The wrist body tilts ±130° in a fork 72 mm wide and carries the tool's drive. Datum: wrist centre, tilt axis y, tool axis downwards, in mm.

- +y side: reducer output with a 40 mm pilot, face at y = 22, eight M4 on a 27 circle, a 3 mm pin at radius 17. Its fixed case, 56 across, reaches in to y = 24. Its input shaft ends in a 16 × 5 bearing at y = 16.5 to 21.5.
- −y side: trunnion with a 36 mm pilot, 12 long, seated at y = −34 with four M3 on a 43 circle.
- Below: tool reducer seated 54 down, with a 46 mm pilot and eight M3 on a 56 circle. Two 26 × 8 bearings start 22 and 42.6 down.
- Mitre gears, 21.4 across, mesh at the centre and go in from the −y side and from below.
- Tilt stop: a 25 mm sleeve, 60 behind the centre, to be met at 132° from straight ahead.
- Zeroing: with the tool axis straight down, a 6 mm gauge key lies in a notch in the nose's lower edge, on the −y side, and in one in the fork. The same notch sets the tool flange's zero.

The tilt drive peaks at 43 N m. Yearly need: 500.

The stop sets the nose. At 132° the sleeve's centre lies 60 × sin 48° = 44.6 mm from the tool axis. Less the sleeve's 12.5 mm, that leaves a radius of 32 mm, so the nose is a plain cylinder of 64 mm. It leaves 2.5 mm of metal outside the M3 threads.

The barrel across the tilt axis is 68 mm wide and clears the fork by 2 mm on each side. Its +y pocket is 57 mm, half a millimetre clear of the fixed case all round.

A 6 mm web takes the reducer's output. At 43 N m each of its eight M4 screws has to carry 43 / (8 × 0.0135) = 400 N. The screws go in from the chamber, and the small bearing sits in the same web.

The piece is light, hollow and compact, so it is sand-cast in A356 with one core. The small bearing's bore is cut from the trunnion's side with the trunnion's seat, and the reducer's seat is then clocked to it.

The model, in FreeCAD:

```python
"""Wrist body."""

import math
import FreeCAD as App
import Part
from FreeCAD import Vector

X, Z = Vector(1, 0, 0), Vector(0, 0, 1)
PITCH = {3: 0.5, 4: 0.7, 5: 0.8, 6: 1, 8: 1.25, 10: 1.5, 12: 1.75, 16: 2}


def shifted(plane, u, v, w):
    """The plane moved by u, v, w along its own axes."""
    return plane * App.Placement(Vector(u, v, w), App.Rotation())


def spun(plane, angle):
    """The plane turned by angle about its own normal."""
    return plane * App.Placement(Vector(), App.Rotation(Z, angle))


def polar(radius, angle):
    return radius * math.cos(math.radians(angle)), radius * math.sin(math.radians(angle))


def ring(pcd, count, start=0):
    return [polar(pcd / 2, start + 360 * k / count) for k in range(count)]


def notch(face, radius, angle, depth=4):
    """The floor and the depth of a zero notch that runs outward from radius."""
    return shifted(spun(face, angle), radius + NOTCH[1] / 2, 0, -depth), depth


NOTCH = (6, 16)  # width and length; at its zero, a gauge key of 6 lies in the notches on both sides of a joint
STOCK = 2.5
LEAD = 0.5
SLIDE = 0.015
# planes that look along -Z, +Y and -Y
UNDER, FAR, NEAR = [App.Placement(Vector(), App.Rotation(X, angle)) for angle in (180, -90, 90)]
REDUCER_5 = dict(body=56, out_d=40, out_z=22, out_pcd=27, out_count=8)  # flat hollow strain wave, size 17
REDUCER_6 = dict(body=46, pcd=56, count=8)  # flat strain wave, size 17
SMALL_DEPTH = 3.5
SMALL_TIGHT = 2.98
BAY_FLOOR = 44
NOSE_BEARING = (10, 26, 8)
TIP_BEARING = (8, 16, 5)
WRIST_D, WRIST_HALF, NOSE_D, NOSE, CHAMBER_D = 68, 34, 64, 54, 36
WRIST_OUTPUT = BAY_FLOOR - REDUCER_5["out_z"]
# seats: plane, diameter, floor, top, lead
WRIST_FAR_SEATS = [
    (FAR, 74, WRIST_HALF, 37, 0),
    (FAR, REDUCER_5["body"] + 1, WRIST_OUTPUT + 1.5, WRIST_HALF, LEAD),
    (FAR, REDUCER_5["out_d"], WRIST_OUTPUT, WRIST_OUTPUT + 1.5, 0.3),
]
WRIST_NEAR_SEATS = [(NEAR, 74, WRIST_HALF, 37, 0), (NEAR, CHAMBER_D, -16, WRIST_HALF, LEAD)]
# TIP_SEAT's top is the outer face, as the trunnion's first seat leaves it
TIP_SEAT = (NEAR, TIP_BEARING[1] + SLIDE, -27, -16, 0.3)  # bored with the trunnion's seat; it is also the datum of the reducer's seat
MITRE_BACK = 22
NOSE_SEATS = [
    (UNDER, 70, NOSE, 59, 0),
    (UNDER, REDUCER_6["body"], NOSE - 2.3, NOSE, LEAD),
    (UNDER, NOSE_BEARING[1] + SLIDE, MITRE_BACK, NOSE - 2.3, 0.3),
    (UNDER, 22.5, 13, MITRE_BACK, 0),
]
# holes: plane, points, diameter, depth, kind
WRIST_FLOOR = shifted(FAR, 0, 0, WRIST_OUTPUT)
WRIST_BOLTS = (WRIST_FLOOR, ring(REDUCER_5["out_pcd"], REDUCER_5["out_count"]), 4.5, 6, "drill")
WRIST_DOWEL = (WRIST_FLOOR, [polar(17, 22.5)], SMALL_TIGHT, SMALL_DEPTH, "ream")
TRUNNION_TAPS = (shifted(NEAR, 0, 0, WRIST_HALF), ring(43, 4, 45), 3, 10, "tap")
NOSE_TURN = 180 / REDUCER_6["count"]
NOSE_FACE = shifted(UNDER, 0, 0, NOSE)
NOSE_TAPS = (NOSE_FACE, ring(REDUCER_6["pcd"], REDUCER_6["count"], NOSE_TURN), 3, 10, "tap")
NOSE_NOTCH = notch(NOSE_FACE, 29, 90, 6)  # it sets the zero of the tilt and of the tool's turn


def turned(profile, plane):
    """A solid of revolution about the plane's normal, from (diameter, height) points."""
    points = [Vector(d / 2, 0, z) for d, z in profile]
    face = Part.Face(Part.makePolygon(points + [points[0]]))
    return face.revolve(Vector(0, 0, 0), Z, 360).transformed(plane.toMatrix())


def pilot(d, depth, kind):
    """Diameter and depth of the drill that goes before a tap or reamer."""
    if kind == "tap":
        pitch = PITCH[d]
        return round(d - pitch + 0.01, 1), depth + 3 * pitch
    return (round(d - 0.2, 1), depth + 1) if kind == "ream" else (d, depth + 0.5)


def cut_holes(shape, *patterns):
    tools = []
    for plane, points, size, length, kind in patterns:
        d, depth = pilot(size, length, kind)
        step = [(d, -length), (size, -length)] if d < size else []
        profile = [(0, -depth - d / 2 * math.tan(math.radians(20))), (d, -depth), *step, (size, 0.5), (0, 0.5)]
        tools += [turned(profile, shifted(plane, u, v, 0)) for u, v in points]
    return shape.cut(tools)


def cut_seats(shape, *seats):
    for plane, d, floor, top, lead in seats:
        mouth = [(d, top - lead), (d + 2 * lead, top)] if lead else [(d, top)]
        shape = shape.cut(turned([(0, floor), (d, floor), *mouth, (0, top)], plane))
    return shape


def cut_notches(shape, *notches):
    r = NOTCH[0] / 2
    end = NOTCH[1] / 2
    c = end - r
    for floor, depth in notches:
        wire = Part.Wire([
            Part.LineSegment(Vector(-c, -r, 0), Vector(c, -r, 0)).toShape(),
            Part.Arc(Vector(c, -r, 0), Vector(end, 0, 0), Vector(c, r, 0)).toShape(),
            Part.LineSegment(Vector(c, r, 0), Vector(-c, r, 0)).toShape(),
            Part.Arc(Vector(-c, r, 0), Vector(-end, 0, 0), Vector(-c, -r, 0)).toShape(),
        ])
        slot = Part.Face(wire).extrude(Vector(0, 0, depth + 0.5))
        shape = shape.cut(slot.transformed(floor.toMatrix()))
    return shape


def wrist_casting():
    end = WRIST_HALF + STOCK
    barrel = turned([(0, -end), (WRIST_D, -end), (WRIST_D + 1.6, 0), (WRIST_D, end), (0, end)], FAR)
    nose = turned([(0, 5), (NOSE_D, 5), (NOSE_D, NOSE + 2), (0, NOSE + 4.5)], spun(UNDER, 45))
    return barrel.fuse(nose).removeSplitter()


body = wrist_casting()
body = cut_seats(body, *WRIST_FAR_SEATS, *WRIST_NEAR_SEATS, TIP_SEAT, *NOSE_SEATS)
body = cut_holes(body, WRIST_BOLTS, WRIST_DOWEL, TRUNNION_TAPS, NOSE_TAPS)
body = cut_notches(body, NOSE_NOTCH)

result = body.removeSplitter()
Part.show(result)
```
